- Top plate of a welded box girder, 5300 long, in a laser cutter's bed. 120 a year.
- Datum: girder's inner face (x = 0), mid-length (y = 0), deck top.
- Below: 20 mm webs at x 0 to 20 and 280 to 300, ribs every 490.
- Above: a rail seat is welded on at x 35 to 175. Its rail, at x = 75, brings 2.8 kN over 530 mm of length.
- Buffer stops, x 192 to 282, stand near both ends and take about 20 kN lengthwise, 95 above the deck.
- A splash guard stands 13 inside the inner face; M6 at x = 5, y = ±500, ±1500, ±2500.
- Cover brackets: M6 at x = 50 and 270, y = ±2634.
- A 70 wide cross rail butts on the inner face, centred 2600 from mid-length, its top 14 below the deck's. The second girder is the first turned half round, so the rail meets its other end.

The deck has to carry the rail between two webs and hold the stops. I cut it from 25 mm S235 plate, which welds to the webs.

As a strip 530 long on a 260 span, it sinks about 0.003 mm under the rail's 2.8 kN. A stop's 20 kN at 95 mm is 1.9 kN m. Half goes each way into a 260 x 25 section, about 35 MPa.

The plate is 330 wide, so it stands 15 past both webs. That leaves a ledge for the fillet welds, and the inner one carries the guard. The ledge would foul the cross rail, so it is notched 15 x 100 there. Both ends get the notch, and one deck then fits either girder.

All ten M6 threads go through the plate. The edges are brushed to 0.3 because hands meet them.

CAD program (FreeCAD, mm):

```python
"""Girder deck. x is from the bed's middle, with the girder's inner face at 1375; z is from the floor, with the deck's top at 840."""

import FreeCAD as App
import Part
from FreeCAD import Vector

EDGE_BREAK = 0.3  # the cut edges of large sheets and plates that a hand meets are brushed so
BED_HALF = 2650
DECK = 25
GIRDER_IN, GIRDER_OUT, GIRDER_TOP = 1375, 1675, 840
DECK_LIP = 15
ZONE = 980  # pitch of the cross members
CROSS_Y = [(k - 2.5) * ZONE for k in range(6)]
CROSS_HALF = 100
BED_FACE = CROSS_Y[0] - CROSS_HALF
GUARD_SCREW_X = 1380
GUARD_SCREW_Y = [(k - 2.5) * 1000 for k in range(6)]
Y_BELLOWS_X = (1370, 1700)
BELLOWS_END = 2690
BELLOWS_SCREW_X = (-110, 110)
BELLOWS_SCREW_Y = -56
BOTH = (1, -1)


def about(half, middle=0):
    return middle - half, middle + half


def mid(span):
    return sum(span) / 2


def block(xs, ys, zs):
    sizes = [abs(b - a) for a, b in (xs, ys, zs)]
    return Part.makeBox(*sizes, Vector(min(xs), min(ys), min(zs)))


def holes(part, d, depth, spots, way):
    return part.cut([Part.makeCylinder(d / 2, depth, Vector(*spot), way) for spot in spots])


def break_edges(part, t):
    """Both edges of each cut face of a sheet so thick, but for its round holes."""
    edges = [e for e in part.Edges if isinstance(e.Curve, Part.Line) and abs(e.Length - t) > 0.001]
    return part.makeChamfer(EDGE_BREAK, edges)


deck_z = (GIRDER_TOP - DECK, GIRDER_TOP)
down = Vector(0, 0, -1)

deck = block((GIRDER_IN - DECK_LIP, GIRDER_OUT + DECK_LIP), about(BED_HALF), deck_z)
for end in BOTH:  # the cover rail passes here
    deck = deck.cut(block((GIRDER_IN - DECK_LIP, GIRDER_IN), (end * BED_HALF, -end * BED_FACE), deck_z))
deck = holes(deck, 6, DECK, [(GUARD_SCREW_X, y, GIRDER_TOP) for y in GUARD_SCREW_Y], down)
deck = holes(deck, 6, DECK, [(mid(Y_BELLOWS_X) + x, end * (BELLOWS_END + BELLOWS_SCREW_Y), GIRDER_TOP) for x in BELLOWS_SCREW_X for end in BOTH], down)
deck = break_edges(deck, DECK)

result = deck
Part.show(result)
```
